Nine solar panels, each 145 × 138 × 2.5 mm and 80 g, are glued to a hinged wing on a rover's side, and this is the wing's frame. Their leads leave from the back. Measure from the hinge axis outward, and from the wing's middle along it. Two levers, 15 mm wide, support it from below out to 38 mm; each has M3 threads at 21 and 32 mm, 230.5 mm either side of the middle. Two gearmotors lift the wing with 6.8 N m together. Folded over the roof, it must stop short of other motors 475 mm from the axis and of a mast 305 mm from the middle. A hand may press its open tip with 100 N. Six a year.

Lifting torque rules here. A solid 4 mm plate would weigh 2.7 kg and with its panels ask about 8 N m at the hinge, more than the motors have. So I cut a window behind each panel, 118 × 125 mm, leaving a 10 mm ledge for the glue. The frame comes to 1.24 kg, and the loaded wing asks 4.6 N m. The windows also let the panels' leads out.

The panels lie three by three, with their 145 mm sides along the hinge. The plate is 544 mm along the hinge and ends 469 mm from it, 6 mm short of the other motors when folded.

A hand on the tip bends it most at the first row of windows, where 169 mm of rib remains: shared evenly, 42 N m on 451 mm³ is 94 MPa. The outer ribs, next to the levers, take more than their share, so I use 6061-T6, which yields near 275. Windows have 10 mm corner radii against cracks. One laser cut makes the outline, windows and four screw holes.

CAD program (CadQuery, mm):

```python
"""Wing plate."""

import cadquery as cq

WING_L = 544
WING_ROOT = 15
WING_TIP = 469
WING_T = 4
CELL, CELL_PITCH, CELL_FIRST, CELL_LEDGE = (145, 138, 2.5), (178, 143), 106, 10
LEVER_X = 223
LEVER_T = 15
LEVER_SCREWS = (21, 32)
CLEAR = {2: 2.4, 2.5: 2.9, 3: 3.4, 4: 4.5, 5: 5.5, 6: 6.6, 8: 9, 10: 11}
CELLS = [(CELL_FIRST + row * CELL_PITCH[1], column * CELL_PITCH[0]) for row in range(3) for column in (-1, 0, 1)]
WING_SCREWS = [(x, s * (LEVER_X + LEVER_T / 2)) for s in (-1, 1) for x in LEVER_SCREWS]

windows = (
    cq.Workplane("XY")
    .pushPoints(CELLS)
    .rect(CELL[1] - 2 * CELL_LEDGE, CELL[0] - 2 * CELL_LEDGE)
    .extrude(WING_T)
    .edges("|Z")
    .fillet(10)
)

plate = (
    cq.Workplane("XY", origin=(WING_ROOT, 0, 0))
    .box(WING_TIP - WING_ROOT, WING_L, WING_T, centered=(False, True, False))
    .edges("|Z")
    .fillet(2)
    .cut(windows)
    .faces(">Z")
    .workplane(origin=(0, 0, WING_T))
    .pushPoints(WING_SCREWS)
    .hole(CLEAR[3])
)

result = plate
```
